Between the elbow of a palletizing arm and its forearm tube sits a link that turns the load through a right angle. Cables come in along the elbow's axis and leave along the tube; fitters must reach them there.

Measured from the elbow's axis and the drive's mounting face (z = 0):
- Drive flange: pilot 115.9 x 4, twelve M5 screws on 132 from 15° that reach 9 mm into this part, and a 5 mm dowel at radius 66, opposite the tube.
- Forearm end piece: axis at z 66, shoulder 126 out, spigot 89.9 x 22.5, with twelve radial M5 threads and one 5 mm pin, 12.5 in from the shoulder. The threads are evenly spaced; the pin is on the cap's side, midway between two of them.
- A stock cap, 158 across, with four M4 screws on 142, at 45° to the tube.
- Peak torque: 450 Nm at the axis, 390 Nm at the shoulder.
- 200 needed yearly.

Cables need a clear bend inside, so the part is a shell: A356, sand cast on one core, then turned and drilled. Solid stock would mostly become chips.

The 158 mm barrel matches the cap and has 5 mm walls. A 16 mm flange closes its front round a 116 mm bore. It takes blind M5 threads 11 mm deep with metal left behind them. The branch begins just behind that flange, and the barrel runs on to 154 mm. That leaves 38 mm behind the branch for the 18 mm cap bosses and for hands on the cables.

The branch is 99 mm outside, bored 90 mm for the spigot. The 4.5 mm wall there takes M5 countersinks 3.6 mm deep; M6 heads would leave only 0.3 mm under them. Hence many small screws: each sees 4 x 390 / (12 x 0.09) = 1.4 kN. A 10 mm blend joins branch and barrel.

The part in CadQuery (millimetres):

```python
"""Forearm housing. Turns with J3's output; its cap only gives a way to the harness."""

import cadquery as cq

PITCH = {4: 0.7, 5: 0.8}
CORE = {4: 3.3, 5: 4.2}
CLEAR = {5: 5.5}
SUNK_HEAD = 2.24  # ISO 10642, times the thread
LEAD = 0.5  # lead-in chamfer

# J3
BARREL, BLEND = 158, 10
CAP_CIRCLE, CAP_COUNT, CAP_FIRST, CAP_SIZE, CAP_LENGTH = 142, 4, 45, 4, 16
CAP_POST = 4
BORE, SPIGOT, DOWEL = 148, 116, 5
GEAR_Z, RING_L, GAP = 5, 24, 2
OUT_CIRCLE, OUT_COUNT, OUT_SIZE, OUT_LENGTH, OUT_FIRST = 132, 12, 5, 40, 15

BRANCH_D, BRANCH_LENGTH, BRANCH_ROOM = 99, 126, 88
SOCKET, SOCKET_DEPTH, LEDGE = 90, 23, 8
SCREW_COUNT, SCREW_SIZE, SCREW_FIRST = 12, 5, 15  # 390 Nm at the elbow's peak: 1.4 kN a screw
ROOT_CENTRE, ROOT_LENGTH, ROOT_FLANGE = 66, 154, 14
PIN_D = 5


def barrel_frame(z):
    """Across the barrel at height z, with x away from the branch."""
    return cq.Workplane(cq.Plane(origin=(0, 0, z), xDir=(-1, 0, 0), normal=(0, 0, 1)))


def branch_frame(length):
    """At the end of a branch: z points out of it, x along the barrel."""
    return cq.Workplane(cq.Plane(origin=(length, 0, ROOT_CENTRE), xDir=(0, 0, 1), normal=(1, 0, 0)))


def tapped(places, size, depth, run_out=3):
    """Blind threads, with the core hole run_out pitches deeper."""
    thread = places.circle(size / 2).extrude(depth)
    core = places.circle(CORE[size] / 2).extrude(depth + run_out * PITCH[size])
    return thread.union(core)


# The outside of a housing: barrel, branch and the blend between them.
tee = (
    barrel_frame(-2 * BLEND)
    .circle(BARREL / 2)
    .extrude(ROOT_LENGTH + 4 * BLEND)
    .union(branch_frame(0).circle(BRANCH_D / 2).extrude(BRANCH_LENGTH + 2 * BLEND))
    .edges("%BSPLINE")
    .fillet(BLEND)
    .intersect(
        cq.Workplane("XY")
        .box(BARREL + BRANCH_LENGTH, 2 * BARREL, ROOT_LENGTH, centered=(False, True, False))
        .translate((-BARREL, 0, 0))
    )
)

# The cored inside: barrel and branch, less the ring that carries the drive and the cap's bosses.
web_top = ROOT_FLANGE + 2
neck = BRANCH_LENGTH - SOCKET_DEPTH - LEDGE
mouth = SOCKET - 6
boss_z = ROOT_LENGTH - 4.5 * CAP_SIZE
boss_w = 2.6 * CAP_SIZE
bosses = (
    cq.Workplane("XY", origin=(0, 0, boss_z))
    .polarArray(1.1 * CAP_CIRCLE / 2, CAP_FIRST, 360, CAP_COUNT)
    .slot2D(0.1 * CAP_CIRCLE + boss_w, boss_w)
    .extrude(ROOT_LENGTH + 1 - boss_z)
)
room = (
    barrel_frame(web_top)
    .circle(BORE / 2)
    .extrude(ROOT_LENGTH + 1 - web_top)
    .union(barrel_frame(-1).circle(SPIGOT / 2).extrude(web_top + 1))
    .union(branch_frame(0).circle(BRANCH_ROOM / 2).extrude(neck))
    .union(branch_frame(0).circle(mouth / 2).extrude(BRANCH_LENGTH + 1))
    .cut(bosses)
)

# Bores the branch for a spigot.
socket = branch_frame(BRANCH_LENGTH - SOCKET_DEPTH).circle(SOCKET / 2).extrude(SOCKET_DEPTH + 1)
housing = tee.cut(room).cut(socket)
housing = housing.faces("<Z").edges(cq.selectors.RadiusNthSelector(0)).chamfer(LEAD)
housing = housing.faces(">X").edges(cq.selectors.RadiusNthSelector(0)).chamfer(LEAD)

# Threads and dowel hole for the output flange of a joint, in a link's face.
out_places = cq.Workplane("XY").polarArray(OUT_CIRCLE / 2, OUT_FIRST, 360, OUT_COUNT)
housing = housing.cut(tapped(out_places, OUT_SIZE, OUT_LENGTH - RING_L - GEAR_Z - GAP + 2))
housing = housing.cut(cq.Workplane("XY").center(-OUT_CIRCLE / 2, 0).circle(DOWEL / 2).extrude(9))

cap_face = cq.Plane(origin=(0, 0, ROOT_LENGTH + 1), xDir=(1, 0, 0), normal=(0, 0, -1))
cap_places = cq.Workplane(cap_face).polarArray(CAP_CIRCLE / 2, CAP_FIRST, 360, CAP_COUNT)
housing = housing.cut(tapped(cap_places, CAP_SIZE, CAP_LENGTH - CAP_POST + 2))

# Clearance holes for ISO 10642 heads, radial in the branch.
screw_x = BRANCH_LENGTH - SOCKET_DEPTH / 2 - 1
screw_bottom = SOCKET / 2 - 1.5
head_top = BRANCH_D / 2 + 0.5
head_r = SUNK_HEAD * SCREW_SIZE / 2 + 1
clear_r = CLEAR[SCREW_SIZE] / 2
screw = (
    cq.Workplane("XZ", origin=(screw_x, 0, ROOT_CENTRE))
    .polyline([
        (0, screw_bottom),
        (clear_r, screw_bottom),
        (clear_r, head_top - (head_r - clear_r)),
        (head_r, head_top),
        (0, head_top),
    ])
    .close()
    .revolve(360, (0, 0), (0, 1))
)
for k in range(SCREW_COUNT):
    angle = SCREW_FIRST + k * 360 / SCREW_COUNT
    housing = housing.cut(screw.rotate((0, 0, ROOT_CENTRE), (1, 0, ROOT_CENTRE), angle))

# The clocking pin, between two of the screws.
pin = (
    cq.Workplane("XY", origin=(screw_x, 0, ROOT_CENTRE + SOCKET / 2 - 1))
    .circle(PIN_D / 2)
    .extrude((BRANCH_D - SOCKET) / 2 + 2)
)
housing = housing.cut(pin)

result = housing
```
